The lower plate of a household waffle maker bakes two waffles, at least 90 mm square and 20 mm thick, at 190 °C. It also catches 75 mL of overrun for wiping by finger, and carries the lid. Datum: centre of its top face, y back, z up. The lid covers 226 × 146 mm, lands just outside 213 × 106 mm, and has its baking floor at z 2. It turns on 6 mm pins at (±67.5, 118, 12) in forks with 8.5 mm slots. At 100° a web end, 8 to 10.5 mm from the pin axis, must be stopped against 6.5 Nm. Supports with M4 screws meet the plate at (±86, ±47, −35). A lock catch, 19.2 mm wide, 10.1 high and 6.8 deep, enters from below with the middle of its front at (−64.5, −101) and pulls up with 47 N. A housing lip, 267 × 184 mm, rises to z −9 inside the edge. Behind the floor go a 6.5 mm tubular heater, thermal fuse, thermistor and earth lead. Yearly need: 60,000.

One piece has to spread heat, hold batter and carry a hinge, so I die-cast it in aluminium A380 and coat it with PTFE.

- **Cavities:** 21 mm deep, which with the lid's 2 mm gives 23 mm waffles. A thin divider parts them. The 50 studs are cored from behind to 2.2 mm walls wherever no rib or boss stands.
- **Heater:** its rib loops under the grooves between the studs, and its lips are rolled down on the tube.
- **Moat:** 18.5 to 20 mm wide along its sides, 9 mm deep, with 8 mm radii for a finger. It holds about 114 mL to the brim.
- **Edge:** it hangs 2 mm below the top of the housing's lip, so spills drip outside.
- **Hinge:** two lugs on hollow feet, 7.5 mm thick at the pin. A step behind each eye meets the fork's web at 100°. Each takes 3.25 Nm / 9 mm = 360 N.
- **Catch:** a T-shaped recess, open below, takes the upward pull on its roof.

The model, in build123d:

```python
"""Lower plate."""

from functools import cache
from math import acos, atan2, cos, dist, radians, sin, tan
from build123d import *

WALL = 2.5
LID_STOP = 100
PITCH, FIRST_STUD, STUD, STUD_H, STUD_SLOPE = 20.5, 14.25, 15, 8.5, 22
HEATER_D = 6.5
HEATER_DEPTH = 7
HEATER_BEND = 12
HEATER_X, HEATER_Y, TAIL_X = FIRST_STUD + 3.5 * PITCH, 1.5 * PITCH, FIRST_STUD + PITCH / 2
GATE_LAND = 1.2
RIM, RIM_H = (137, 95.5, 39.5), 11
SKIRT_T, SKIRT_H = 2.9, 3.5  # the rim hangs over a lip of the housing
MOAT, MOAT_DEPTH, MOAT_R = (133, 91.5, 35.5), 9, 8
SHOULDER = (113, 73, 25)
CAVITY, CAVITY_DEPTH = (106.3, 53, 8), 21
LEGS, LEG_Z = [(x * HEATER_X, y * 47) for x in (-1, 1) for y in (-1, 1)], -35
BOSS_Z, FUSE_Y, NTC_Y, EARTH_Y = -33.5, 8, -14, 42
CATCH_X, CATCH_Y, CATCH_TOP = -64.5, -101, -1.3
HINGE_X = 67.5
PIN_Y = 118
PIN_Z = 12
PIN_D = 6
LUG_R = 7
STOP_R = 10.5
SHAFT_D = 6
SADDLE_SPAN = 15
COLUMN_Y = 109.5
UP = (0, 0, 1)
LOWER_HOLES = ([((*p, LEG_Z), UP, 4, 8.5, True) for p in LEGS] + [((0, EARTH_Y, BOSS_Z), UP, 4, 8.3, True)]
               + [((0, y, BOSS_Z), UP, 3, 6.5, True) for y in (NTC_Y, FUSE_Y - SADDLE_SPAN / 2, FUSE_Y + SADDLE_SPAN / 2)]
               + [((x * (HINGE_X + 4), PIN_Y, PIN_Z), (-x, 0, 0), PIN_D + 0.1, 10, False) for x in (-1, 1)])
THREAD_PITCH = {3: 0.5, 4: 0.7}
CUT, KEEP = Mode.SUBTRACT, Mode.INTERSECT


def slope(degrees):
    return tan(radians(degrees))


def inset(outline, by):
    return tuple(size - by for size in outline)


def tangent(point, centre, r, way):
    """Where a line from the point touches the circle."""
    angle = atan2(point[1] - centre[1], point[0] - centre[0]) + way * acos(r / dist(point, centre))
    return centre[0] + r * cos(angle), centre[1] + r * sin(angle)


def stack(*rows, ruled=True):
    """A loft through rounded rectangles: rows of (z, outline) or (z, outline, y of its middle)."""
    with BuildPart() as body:
        for z, (a, b, r), *y in rows:
            with BuildSketch(Plane(origin=(0, sum(y), z))):
                RectangleRounded(2 * a, 2 * b, r)
        loft(ruled=ruled)
    return body.part


def slab(outline, z0, z1, draft=0):
    """The outline at z0, run to z1 and narrowed by the draft."""
    return stack((z0, outline), (z1, inset(outline, abs(z1 - z0) * slope(draft))))


def rim(outline, z0, z1, draft):
    """A drafted rim with an upright land at the parting, where the gate is trimmed off."""
    return stack((z0, outline), (z0 + GATE_LAND, inset(outline, 0.03)), (z1, inset(outline, (z1 - z0) * slope(draft))))


def peg(d, z0, z1, draft=0):
    """A round of diameter d at z0, run to z1 and narrowed by the draft."""
    return turned((0, z0), (d / 2, z0), (d / 2 - abs(z1 - z0) * slope(draft), z1), (0, z1))


def turned(*profile):
    with BuildPart() as body:
        with BuildSketch(Plane.XZ):
            Polygon(*profile, align=None)
        revolve(axis=Axis.Z)
    return body.part


def drill_depth(d, depth, tapped):
    return depth + 2 * THREAD_PITCH[d] if tapped else depth


def bore(mouth, way, d, depth, tapped):
    r, end = (d - THREAD_PITCH[d] if tapped else d) / 2, drill_depth(d, depth, tapped)
    step = [(r, depth), (r, end)] if tapped else []
    return Plane(origin=mouth, z_dir=way) * turned((0, 0), (d / 2, 0), (d / 2, depth), *step, (0, end + r * slope(31)))


def drilled(blank, holes):
    with BuildPart() as piece:
        add(blank)
        if holes:
            add([bore(*hole) for hole in holes], mode=CUT)
    return piece.part


@cache
def stud(wall, corner_r):
    """One stud, or with a wall the core behind it."""
    z0 = -WALL if wall else 0
    with BuildPart() as body:
        with BuildSketch(Plane.XY.offset(z0)):
            size = STUD - 2 * z0 * slope(STUD_SLOPE) - 2 * wall / cos(radians(STUD_SLOPE))
            Rectangle(size, size)
        extrude(amount=STUD_H - wall - z0, taper=STUD_SLOPE)
        slanted = lambda: [e for e in body.edges() if abs((e % 0).Z) > 0.5 and e.length > STUD_H / 2]
        edges = sorted(slanted(), key=lambda e: e.center().X + e.center().Y)
        fillet(edges[:3], 1.2)
        fillet(max(slanted(), key=lambda e: e.center().X + e.center().Y), corner_r)
        if not wall:
            fillet(body.edges().group_by(Axis.Z)[-1], 0.8)
            Box(STUD + 2, STUD + 2, 0.2, align=(Align.CENTER, Align.CENTER, Align.MAX))
            fillet(body.faces().filter_by(Plane.XY).sort_by(Axis.Z)[1].inner_wires()[0].edges(), 0.8)
    return body.part


@cache
def studs(wall=0):
    """Two fields of 5 x 5; the four outer corners are rounder."""
    places = [(side, i, j) for side in (-1, 1) for i in range(5) for j in range(-2, 3)]
    turn = {(1, 2): 0, (-1, 2): 90, (-1, -2): 180, (1, -2): 270}
    return [Pos(side * (FIRST_STUD + i * PITCH), j * PITCH) * Rot(0, 0, turn.get((side, j), 0))
            * stud(wall, 5 - wall if i == 4 and abs(j) == 2 else 1.2) for side, i, j in places]


def along_heater(section, end):
    """A section (x across, y up from the grid's floor) swept along the heater's loop."""
    half = [(TAIL_X, end), (TAIL_X, HEATER_Y), (HEATER_X, HEATER_Y), (HEATER_X, -HEATER_Y)]
    with BuildPart() as body:
        with BuildLine():
            FilletPolyline(*half, *[(-x, y) for x, y in reversed(half)], radius=HEATER_BEND)
        with BuildSketch(Plane(origin=(TAIL_X, end, 0), x_dir=(1, 0, 0), z_dir=(0, -1, 0))):
            add(section)
        sweep()
    return body.part


@cache
def channel(staked):
    """The rib that carries a heater. Cast with a wide groove, its lips are rolled down on the tube along the whole loop."""
    r = HEATER_D / 2 + (0 if staked else 0.2)
    centre = HEATER_D / 2 - HEATER_DEPTH - r
    lip = [(5.3, -9.25), (3.6, -10.9), (1.5, -10.9), (1.5, centre)] if staked else [(5.1, -13.3), (3.8, -13.3), (r, centre)]
    half = [(6.1, STUD_H - 2), *lip]
    with BuildSketch() as section:
        Polygon(*[(-x, y) for x, y in half], *reversed(half), align=None)
        with Locations((0, centre)):
            Circle(r, mode=CUT)
    return along_heater(section.sketch, HEATER_Y + HEATER_BEND + 2)


def cradle(top, foot):
    """A post with a groove across its end. What lies in it reaches top, 0.2 proud, so that a saddle squeezes it."""
    way = 1 if top > foot else -1
    with BuildPart() as post:
        add(slab((3.1, SADDLE_SPAN / 2 + 3.3, 3), top - 0.2 * way, foot, -1.5))
        with BuildSketch(Plane.YZ):
            with Locations((0, top - way * SHAFT_D / 2)):
                Circle(SHAFT_D / 2)
                Polygon((-SHAFT_D / 2, 0), (SHAFT_D / 2, 0), (SHAFT_D / 2 + 0.2, 4 * way), (-SHAFT_D / 2 - 0.2, 4 * way), align=None)
        extrude(amount=5, both=True, mode=CUT)
    return post.part


def moat(wall, top):
    """The moat, or with a wall the metal under it."""
    with BuildPart() as ring:
        add(slab(inset(MOAT, -wall - top * slope(5)), top, -MOAT_DEPTH - wall, 5))
        add(slab(inset(SHOULDER, wall + top * slope(5)), top, -MOAT_DEPTH - wall, -5), mode=CUT)
        fillet(ring.edges().group_by(Axis.Z)[0], MOAT_R + wall)
    return ring.part


@cache
def hinge_lug():
    """A lug on its hollow foot. The step behind the eye stops the open lid."""
    stop = [(PIN_Y + r * sin(radians(LID_STOP)), PIN_Z + r * cos(radians(LID_STOP))) for r in (LUG_R + 0.2, STOP_R - 0.5)]
    toe, eye = (PIN_Y - 16, -3), (PIN_Y, PIN_Z)
    with BuildPart() as lug:
        with BuildSketch(Plane.YZ):
            with Locations(eye):
                Circle(LUG_R)
            Polygon(toe, (stop[1][0] + 0.4, -3), stop[1], stop[0], tangent(stop[0], eye, LUG_R, 1), tangent(toe, eye, LUG_R, -1), align=None)
        extrude(amount=5, both=True)
        with Locations((0, PIN_Y)):
            add(slab((4.25, 20, 1), -3, PIN_Z + LUG_R + 1, 2), mode=KEEP)
        with Locations((0, COLUMN_Y + 1)):
            add(slab((10.3, 18.5, 3), -RIM_H, -2, 3))
        with Locations((0, COLUMN_Y + 2)):
            add(slab((7.8, 15, 2), -RIM_H, -2 - WALL, 4), mode=CUT)
        with Locations((0, PIN_Y)):
            add(slab((2, 7.5, 1.5), -2 - WALL, 5, 3.5), mode=CUT)
    return lug.part


def catch_seat():
    """The T-shaped recess that the catch slides up into."""
    with BuildPart() as seat:
        with Locations((CATCH_X, CATCH_Y)):
            add(slab((8.6, 6, 1), -RIM_H - 1, CATCH_TOP, 2.5))
        with Locations((CATCH_X, CATCH_Y + 5.8)):
            add(slab((10.2, 1.45, 0.8), -RIM_H - 1, CATCH_TOP, 2))
    return seat.part


def gridded(body, grid, ribs):
    """Adds the studs to a plate, and cores them from behind wherever no rib or boss stands."""
    with BuildPart() as cores:
        add([grid * s for s in studs(2.2)])
        add(ribs, mode=CUT)
    with BuildPart() as plate:
        add([body] + [grid * s for s in studs()])
        add(cores.part, mode=CUT)
    return plate.part


staked = True
holes = LOWER_HOLES

floor, grid = -CAVITY_DEPTH, Pos(0, 0, -CAVITY_DEPTH)
ribs = [grid * channel(staked), *[Pos(*p) * peg(8, LEG_Z, floor + STUD_H, -1.5) for p in LEGS]]
with BuildPart() as plate:
    add(rim(RIM, -RIM_H, 0, 8))
    fillet(plate.edges().group_by(Axis.Z)[-1], 0.8)
    with Locations((CATCH_X, CATCH_Y + 6)):  # boss of the catch
        add(stack((-RIM_H, (14.5, 6, 5.5)), (-1, (14, 5.6, 5.2)), (2, (10, 4.6, 3))))
    add([Pos(x * HINGE_X, 0) * hinge_lug() for x in (-1, 1)])
    add(slab(inset(RIM, SKIRT_T), -RIM_H, SKIRT_H - RIM_H, 3), mode=CUT)
    add([moat(WALL, -1.5), slab(inset(CAVITY, -WALL), -1, floor - WALL, 3)])
    with BuildSketch(Plane.XY.offset(SKIRT_H - RIM_H)) as pockets:  # under the wide shoulders
        RectangleRounded(*(2 * v for v in inset(SHOULDER, 2)[:2]), SHOULDER[2] - 2)
        Rectangle(300, 2 * (CAVITY[1] + 3), mode=CUT)
        fillet([v for v in pockets.vertices() if abs(v.Y) < CAVITY[1] + 4], 2)
    extrude(amount=RIM_H - SKIRT_H - WALL, taper=5, mode=CUT)
    add([catch_seat(), moat(0, 3)], mode=CUT)
    add([*ribs, Pos(0, FUSE_Y) * cradle(BOSS_Z, floor),
         Pos(0, EARTH_Y) * peg(8, BOSS_Z, floor, -2), Pos(0, NTC_Y) * peg(6.5, BOSS_Z, floor, -2)])
    add(slab(CAVITY, 0, floor, 3), mode=CUT)
    add(slab((2.8, CAVITY[1] + 2, 1.5), floor, -0.5, 3.5))  # divider

result = gridded(drilled(plate.part, holes), grid, ribs)
```
